The motor's torque enters a planetary gearhead through this small pinion, fixed in the end of a hollow input hub. Heights are in mm from the bottom of the hub's seat.

- Hub: steel, 35 mm outside, with a 22 mm bore, 14 deep, a 0.8 mm chamfer at its mouth and a flat end face at 14. Below the seat the bore widens to 25.
- Three planets with 34 teeth, module 0.9, pressure angle 20°, helix 12° left-hand, centres at radius 30.36, teeth from 16 to 36.
- It turns in a 38 mm bore that narrows to 19 at 36.8.
- Torque up to 60 N m, reversing, at up to 5,000 rpm; thrust 0.9 kN either way.
- The joint to the hub may have no play, and the pinion must be replaceable.
- Flank grinding has to be bought outside the maker's shop.
- Quantity: 800 a year.

With planets of 34 teeth at this radius, the pinion has 32 teeth, right-hand, and measures 31.2 mm over the tips.

I press a 22 mm shank into the hub with 0.05 mm of interference. That leaves no play, and the pinion can be pushed out again by a rod through the wider bore below. Shear in the shank is 16 x 60,000/(π x 22³) = 29 MPa. A 27 mm collar stops on the hub's end face and sets the height.

That collar is just below the tooth roots at 27.2 mm, so the hob runs out freely over it. The teeth end at 36, which leaves 0.8 mm below the narrowing bore.

The steel is 16MnCr5, turned, hobbed, case-hardened and ground on the shank, with the flanks ground outside. A 0.7 mm chamfer leads the teeth in between the planets.

CAD program (build123d, mm):

```python
"""Input sun: the pinion, standing on z = 0 at the bottom of the hub's seat.

INPUT.z and the heights named Z_ count from the motor's face, 51.5 mm below that.
"""

import math
from collections import namedtuple
from build123d import *

Corner = namedtuple("Corner", "d z chamfer radius", defaults=(0, 0))  # a corner of a turned outline
Gear = namedtuple("Gear", "module teeth helix thinned")  # helix: + is right-handed; thinned: mm off each tooth
Stage = namedtuple("Stage", "sun planet ring count z width lead_in bore cages window tail nose")  # only sun, z, width and lead_in shape this pinion; z is where the planets' teeth begin
DRIVE_FIT = 0.05  # interference of the input sun: it holds 160 N m
CENTRING = 0.2  # for the planets' carrier only; it doesn't shape this pinion
HELIX, PRESSURE_ANGLE = 12, 20
INPUT_BACKLASH = 0.008
ROOT_RADIUS = 0.35  # for internal gears only, as a share of the module; the hob rounds this pinion's roots by itself
WASHER_D = 29
WINDOW_CORNER = 4.2
BED_W = WASHER_D + CENTRING + 2 * WINDOW_CORNER
INPUT = Stage(Gear(0.9, 32, HELIX, 0), Gear(0.9, 34, -HELIX, INPUT_BACKLASH), Gear(0.9, 100, -HELIX, 0), count=3,
              z=67.5, width=20, lead_in=0.7, bore=24, cages=1, window=BED_W, tail=5.5, nose=5.4)


def pitch_d(gear):
    return gear.module * gear.teeth / math.cos(math.radians(gear.helix))


def tip_d(gear, inside=False):
    return pitch_d(gear) + (-2 if inside else 2) * gear.module


def twist(gear, rise):
    """Degrees by which the teeth wind over that height."""
    return math.degrees(2 * rise * math.tan(math.radians(gear.helix)) / pitch_d(gear))


SHANK_D = 22
Z_HUB_TOP = 65.5
Z_SHANK = 51.5
Z_INPUT_TEETH = INPUT.z - 1
INPUT_SUN_OUTSIDE = [Corner(SHANK_D + DRIVE_FIT, Z_SHANK, 0.8), Corner(SHANK_D + DRIVE_FIT, Z_HUB_TOP, radius=0.5), Corner(27, Z_HUB_TOP, 0.3), Corner(27, Z_INPUT_TEETH),
                     Corner(tip_d(INPUT.sun), Z_INPUT_TEETH), Corner(tip_d(INPUT.sun), INPUT.z + INPUT.width, INPUT.lead_in)]
ON_BASE = (Align.CENTER, Align.CENTER, Align.MIN)


def section(outside, bore=None, foot=0):
    """Half the section of a turned piece, with its lower face at z = foot."""
    base = outside[0].z - foot
    corners = outside + (bore or [Corner(0, outside[0].z), Corner(0, outside[-1].z)])[::-1]
    with BuildSketch(Plane.XZ) as sketch:
        with BuildLine():
            Polyline(*[(c.d / 2, c.z - base) for c in corners], close=True)
        make_face()
        for c in corners:
            vertex = sketch.vertices().sort_by_distance((c.d / 2, c.z - base, 0))[0]
            if c.chamfer:
                chamfer(vertex, c.chamfer)
            elif c.radius:
                fillet(vertex, c.radius)
    return sketch.sketch


def flank(gear, inside=False):
    """Radius and half angle along the involute of one tooth; for an internal gear, of one gap."""
    radius = pitch_d(gear) / 2
    pressure = math.atan(math.tan(math.radians(PRESSURE_ANGLE)) / math.cos(math.radians(gear.helix)))
    base = radius * math.cos(pressure)
    half = math.pi / 2 / gear.teeth + (1 if inside else -1) * gear.thinned / 2 / radius + math.tan(pressure) - pressure
    low, high = max(base, radius - 1.25 * gear.module), radius + 1.25 * gear.module
    rolls = [math.sqrt((r / base) ** 2 - 1) for r in (low, high)]
    rolls = [rolls[0] + (rolls[1] - rolls[0]) * k / 5 for k in range(6)]
    return [(base * math.hypot(1, t), math.degrees(half - t + math.atan(t))) for t in rolls]


def teeth(gear, z, height, inside=False, turned=0):
    """A toothed prism from z upward, wound to the helix, with a tooth on +x before it is turned. Its tips stand over the blank."""
    side, step = flank(gear, inside), 360 / gear.teeth
    root = pitch_d(gear) / 2 - 1.25 * gear.module
    at = lambda r, angle: Vector(r, 0, z).rotate(Axis.Z, angle + turned)
    with BuildLine() as tooth:
        rising = Spline(*[at(r, -angle) for r, angle in side])
        falling = Spline(*[at(r, angle) for r, angle in side[::-1]])
        Line(rising @ 1, falling @ 0)
        if inside:
            fillet(tooth.vertices().sort_by_distance((0, 0, z))[-2:], ROOT_RADIUS * gear.module)
        foot = [at(root, side[0][1]), at(root, step - side[0][1])] if side[0][0] > root + 0.01 else []
        Polyline(falling @ 1, *foot, at(side[0][0], step - side[0][1]))
    outline = Face(Wire([edge.rotate(Axis.Z, k * step) for k in range(gear.teeth) for edge in tooth.edges()]))
    return Solid.extrude_linear_with_rotation(outline, (0, 0, z), (0, 0, height), twist(gear, height))


def gaps(gear, z, height):
    """What the hob takes from a blank between z and z + height."""
    with BuildPart() as waste:
        with Locations((0, 0, z)):
            Cylinder(tip_d(gear) / 2 + 2, height, align=ON_BASE)
        add(teeth(gear, z - 1, height + 2, turned=twist(gear, -1)), mode=Mode.SUBTRACT)
    return waste.part


base = Z_SHANK
with BuildPart() as sun:
    revolve(section(INPUT_SUN_OUTSIDE), Axis.Z)
    add(gaps(INPUT.sun, Z_INPUT_TEETH - base, INPUT_SUN_OUTSIDE[-1].z - Z_INPUT_TEETH), mode=Mode.SUBTRACT)

result = sun.part
```
